- Visible metal cover of the screw collar on a soap pump. The user grips it with a wet hand to open the bottle, at about 2 N m.
- Datum: the lower edge of the plastic closure that it covers, up positive.
- Closure: 30.0 mm outside, 17.8 mm tall, top edge rounded to 1.0 mm. Eight notches in its lower edge, 45 degrees apart, are 1.5 mm wide and 0.4 mm deep and run through its wall.
- A sliding sleeve of 11.5 mm passes through the middle and can float 0.31 mm to each side.
- The pump's head comes down to +19.7 mm and must not touch.
- The bottle's conical shoulder lies 0.5 mm below the datum at 29.8 mm diameter and falls away outwards.
- It must neither turn on the closure nor pull off, and must stand soap and water.
- Quantity: 100,000 a year.

A thin drawn cup suits a visible cover at this volume: 0.4 mm stainless 304, blanked, drawn, trimmed, pierced and brushed.

Its inside is 29.8 mm, so it presses on the 30.0 mm closure with 0.2 mm of interference. That grip carries the hand's torque at first, but plastic relaxes. Eight tabs, 1.5 mm wide, are therefore folded from the rim into the closure's notches and lock it against turning and pulling off. The joint is still to be tested at 2 N m.

The cup is 30.6 mm across and 18.6 mm tall, with an edge radius of 1.4 mm that follows the closure's. The top is crowned by 0.4 mm. The head stops 1.1 mm above it. The hole is 12.6 mm, which leaves 0.55 mm a side round the sleeve, more than its 0.31 mm of float, so metal never rubs on metal.

The part in CadQuery (millimetres):

```python
"""Collar shell."""

import math

import cadquery as cq

COLLAR_D = 30.6
COLLAR_H = 18.6
COLLAR_R = 1.4
COLLAR_CROWN = 0.4
SHELL, STAKES, STAKE_W = 0.4, 8, 1.5  # the covers' sheet; the lugs that lock the collar's rim to the closure
SLEEVE_HOLE = 12.6
WALL = 1
COLLAR_CUP = (COLLAR_D, COLLAR_H, COLLAR_R, COLLAR_CROWN)


def tube(d, wall, length):
    return cq.Workplane("XY").circle(d / 2).circle(d / 2 - wall).extrude(length)


def cup_form(d, h, r, crown, inset=0, past=0):
    """The outside of a cup whose mouth lies at z = 0, or with an inset its inside; past lengthens the wall."""
    radius = d / 2 - inset
    corner = h - crown - inset
    top = [(SLEEVE_HOLE / 2, h - inset)] if crown else []
    slope = math.atan2(crown, radius - SLEEVE_HOLE / 2)
    setback = (r - inset) * math.tan((math.pi / 2 - slope) / 2)  # from the corner to the ends of its rounding
    return (
        cq.Workplane("XZ")
        .moveTo(0, -past)
        .lineTo(radius, -past)
        .lineTo(radius, corner - setback)
        .tangentArcPoint(
            (radius - setback * math.cos(slope), corner + setback * math.sin(slope)), relative=False
        )
        .polyline([*top, (0, h - inset)], includeCurrent=True)
        .close()
        .revolve(360, (0, 0, 0), (0, 1, 0))
    )


def stakes(depth, height=SHELL, d=COLLAR_D - SHELL):
    return (
        cq.Workplane("XY")
        .polarArray((d - depth) / 2, 180 / STAKES, 360, STAKES)
        .rect(depth, STAKE_W)
        .extrude(height)
    )


staked = True

shell = (
    cup_form(*COLLAR_CUP)
    .cut(cup_form(*COLLAR_CUP, SHELL))
    .faces(">Z")
    .workplane(origin=(0, 0, COLLAR_H))
    .hole(SLEEVE_HOLE)
)
if staked:
    shell = shell.union(stakes(WALL))
else:  # the lugs start as tabs on the rim
    tabs = tube(COLLAR_D, SHELL, WALL).intersect(stakes(WALL, WALL, COLLAR_D + WALL))
    shell = shell.union(tabs.translate((0, 0, SHELL / 2 - WALL)))

result = shell
```
